Three separate blades need a centre that pushes onto a toy motor's axle. Datum: the hub's rear plane; heights run forward.

Axle: a cross, 7.7 mm over ribs of 2.3 mm, up to height 14. On and off by hand, about 20 N.

Blades: fitted from behind, each pulling outward with 14 N at 10,400 rpm. Each root is a cupped sheet filling 76° and reaching in to radius 5.6. At radius 10 it is 2.6 mm thick, its middle at height 4.5, pitched 27° and cupped to 14 mm; toward the axis it sinks and steepens (height 2.8, 32°, at 5 mm beyond it). A hook stands 1.5 mm above it. The hooks' outer faces lie on a cone, 18.2 mm across at the datum and 14.8 at height 12.2. Outside, the blades clear a cone of 22.6 mm narrowing to 20.2 at height 14.

A cemented ring, 1.1 mm deep, closes the rear; from it three tongues reach forward through the wall's notches and fill them up to the roots. 20,000 a year.

The hub has to hold blades against 14 N each and still spring onto an axle, so I choose ABS. It is injection moulded as a hollow cone, open to the rear, 21 mm across there and 18.6 mm at the nose.

The hollow narrows from 18.4 to 15 mm and follows the hooks. Three notches, open to the rear, let the root sheets through the wall. The hooks catch behind it, so the pull goes into plastic rather than cement. Spread over roughly 10 × 1.5 mm of hook, 14 N is about 1 MPa, with more at the corners.

Four fingers, 9.8 mm across together, stand rearward from the nose inside the hollow, clear of the roots. Their beads leave 2.2 mm for the 2.3 mm ribs, so they pinch by 0.1 mm.

In the nose itself the slots are only 7.8 mm long. There they centre the 7.7 mm cross and keep the propeller running true.

CAD program (build123d, mm):

```python
"""Propeller hub."""

import math
from build123d import *

DRAFT = 0.6
LEAD_IN = 0.3
SPRUNG_GRIP = 0.1  # interference on the ribs or beads of a wall or finger that springs
BEAD_L, BEAD_RUN = 0.5, 1.2  # crest and ramps of the low beads on fingers, which strip out of their moulds
INSIDE_R = 0.5  # at the floors of pockets
CROSS_D = 7.7
CROSS_SLOT = 2.4
CROSS_RIB = 2.3
FINGER_D = 9.8  # over the four sprung fingers that stand between the slots of a boss or hub
PINCH_AT, PINCH_W = 2.9, 0.8  # their beads, which pinch each rib: on and off with 20 N
CROSS_R = 0.6
BOSS_SLOT_L = 11.2
BOSS_FLOOR = 2.4
HUB_L, HUB_D, HUB_NOSE_D, HUB_NOSE_T, HUB_EDGE = 14, 21, 18.6, 1.8, 0.8
HUB_RECESS_D, HUB_RECESS = 9.2, 1.2
HUB_MOUTH_D = 18.4
HUB_ROOM_D = 15
HUB_FLOOR, HUB_FLOOR_D, HUB_PINCH = 10.4, 11.6, 7.6  # the fingers' roots, and the height of their beads
DOT_D, DOT_DEPTH, DOT_AT, DOT_ANGLE = 1.2, 0.4, 7, 46
CROSS_PLAY = 0.1
BLADES = 3
BLADE_ROWS = [(-5, 2.8, 32, 10, 4), (10, 4.5, 27, 14, 2.6), (25, 11.4, 21, 24, 1.4), (40, 23.8, 15, 80, 1.2)]
BLADE_CHORD = 44  # width of the sheet that a blade is cut from
ROOT_ARC = 76
ROOT_IN = 5.6
CEMENT = 0.04
CROSS_CLOCK = 53


def slope(angle):
    return math.tan(math.radians(angle))


def span(middle, width):
    return (middle - width / 2, middle + width / 2)


def rounded(*corners):
    """An outline from its corners (x, y), or (x, y, fillet) where one is rounded."""
    with BuildSketch() as outline:
        with BuildLine():
            Polyline(*[corner[:2] for corner in corners], close=True)
        make_face()
        for corner in corners:
            if corner[2:]:
                fillet(outline.vertices().sort_by_distance(corner[:2])[0], corner[2])
    return outline.sketch


def turned(*profile):
    """A round body about z, from its corners (radius, z)."""
    with BuildPart() as feature:
        revolve(Plane.XZ * rounded(*profile), axis=Axis.Z)
    return feature.part


def pin(d, z, draft=DRAFT, floor=0):
    """A round boss or core pin, which narrows by its draft from z[0] to z[1]; floor rounds that end."""
    end = (d / 2 - abs(z[1] - z[0]) * slope(draft), z[1])
    return turned((0, z[0]), (d / 2, z[0]), (*end, floor) if floor else end, (0, z[1]))


def cross(length, rib):
    """The section of a cross axle, or of the slots that take one."""
    with BuildSketch() as section:
        Rectangle(length, rib)
        Rectangle(rib, length)
        fillet([v for v in section.vertices() if math.hypot(v.X, v.Y) < rib], CROSS_R)
    return section.sketch


def cross_slots(z, guide, pinch):
    """Slots for a cross axle from z[0] to z[1], flared from a short guide to both mouths. They part four fingers, whose beads lie at the height pinch."""
    with BuildPart() as slots:
        seat = span(guide, BOSS_FLOOR / 2)
        extrude(Pos(0, 0, seat[0]) * cross(BOSS_SLOT_L, CROSS_SLOT), amount=seat[1] - seat[0])
        for start, mouth in zip(seat, z):
            flare = 2 * max(abs(mouth - start) * slope(DRAFT), LEAD_IN / 2)
            loft([Pos(0, 0, start) * cross(BOSS_SLOT_L, CROSS_SLOT), Pos(0, 0, mouth) * cross(BOSS_SLOT_L + flare, CROSS_SLOT + flare)], ruled=True)
        wall, crest, half = (CROSS_SLOT + LEAD_IN) / 2, (CROSS_RIB - SPRUNG_GRIP) / 2, BEAD_L / 2
        with BuildPart(mode=Mode.PRIVATE) as beads:
            with BuildSketch(Plane.YZ.offset(PINCH_AT)):
                Polygon((wall, pinch - half - BEAD_RUN), (wall, pinch + half + BEAD_RUN), (crest, pinch + half), (crest, pinch - half), align=None)
            extrude(amount=PINCH_W / 2, both=True)
            mirror(about=Plane.XZ)
        with PolarLocations(0, 4):
            add(beads.part, mode=Mode.SUBTRACT)
    return slots.part


def hub_cone(more=0.0, past=0.0):
    lean = (HUB_D - HUB_NOSE_D) / 2 / HUB_L
    return Rot(0, 0, 180 / BLADES) * turned((0, -past), (HUB_D / 2 + more + lean * past, -past), (HUB_NOSE_D / 2 + more - lean * past, HUB_L + past), (0, HUB_L + past))


def hub_room(less=0.0):
    """The hub's hollow, open to the rear"""
    top, floor = HUB_L - HUB_NOSE_T, HUB_FLOOR_D / 2
    return turned((0, 0), (HUB_MOUTH_D / 2 - less, 0), (HUB_ROOM_D / 2 - less, top, INSIDE_R), (floor + 0.2, top, INSIDE_R), (floor, HUB_FLOOR), (0, HUB_FLOOR))


def root_sector(more=0.0):
    """The wedge about +x that a blade's root takes, wider by more on each side, with draft toward the nose."""
    half = math.radians(ROOT_ARC / 2)
    apex = -(more + HUB_FLOOR * slope(DRAFT)) / math.sin(half)
    with BuildPart() as sector:
        with BuildSketch():
            Polygon((apex, 0), (HUB_D, (apex - HUB_D) * math.tan(half)), (HUB_D, (HUB_D - apex) * math.tan(half)), align=None)
        extrude(amount=HUB_L, taper=DRAFT)
    return sector.part


ROOT_SEAT = CEMENT / (BLADE_ROWS[1][4] / 2)  # the play before and behind a root, in half thicknesses


def hub_notch():
    """Open to the rear, it lets a blade's root through the hub's wall"""
    with BuildPart() as notch:
        add(root_sector(CEMENT))
        split(bisect_by=Plane.YZ.offset(ROOT_IN))
        add(blade_sheet(-HUB_L, 1 + ROOT_SEAT), mode=Mode.INTERSECT)
    return notch.part


def blade_sheet(below, above):
    """The cupped and twisted sheet of a blade, between two multiples of its half thickness from its middle."""
    sections, half = [], BLADE_CHORD / 2
    for radius, height, pitch, cup, thickness in BLADE_ROWS:
        sag, rise = half ** 2 / 2 / cup, half * slope(pitch)
        curves = [[Vector(radius, y, height + z + k * thickness / 2) for y, z in ((-half, sag - rise), (0, -sag), (half, sag + rise))] for k in (below, above)]
        ends = [Edge.make_line(curves[0][k], curves[1][k]) for k in (0, 2)]
        sections.append(Wire([Edge.make_bezier(*curves[0]), ends[1], Edge.make_bezier(*curves[1][::-1]), ends[0]]))
    return Solid.make_loft(sections)


with BuildPart() as hub:
    add(hub_cone())
    fillet(hub.edges().filter_by(GeomType.CIRCLE).sort_by(Axis.Z)[-1], HUB_EDGE)
    add(hub_room(), mode=Mode.SUBTRACT)
    add(pin(HUB_RECESS_D, (HUB_L, HUB_L - HUB_RECESS), 5), mode=Mode.SUBTRACT)
    dot, notch = pin(DOT_D, (HUB_L, HUB_L - DOT_DEPTH), 5), hub_notch()
    with PolarLocations(DOT_AT, BLADES, start_angle=DOT_ANGLE):
        add(dot, mode=Mode.SUBTRACT)
    with PolarLocations(0, BLADES):
        add(notch, mode=Mode.SUBTRACT)
    # Four fingers stand behind the nose and grip the cross; in the nose their slots are no longer than the cross
    tip = HUB_PINCH - BEAD_L / 2 - BEAD_RUN
    add(pin(FINGER_D, (HUB_FLOOR, tip), 2 * DRAFT))
    with BuildPart(mode=Mode.PRIVATE) as slots:
        add(cross_slots((tip, HUB_L - HUB_RECESS), HUB_FLOOR + BOSS_FLOOR / 2, HUB_PINCH))
        with BuildSketch(Plane.XY.offset(HUB_FLOOR)):
            Circle(HUB_D / 2)
            Rectangle(CROSS_D + CROSS_PLAY, CROSS_D + CROSS_PLAY, mode=Mode.SUBTRACT)
        extrude(amount=HUB_L, mode=Mode.SUBTRACT)
    add(Rot(0, 0, CROSS_CLOCK) * slots.part, mode=Mode.SUBTRACT)

result = hub.part
```
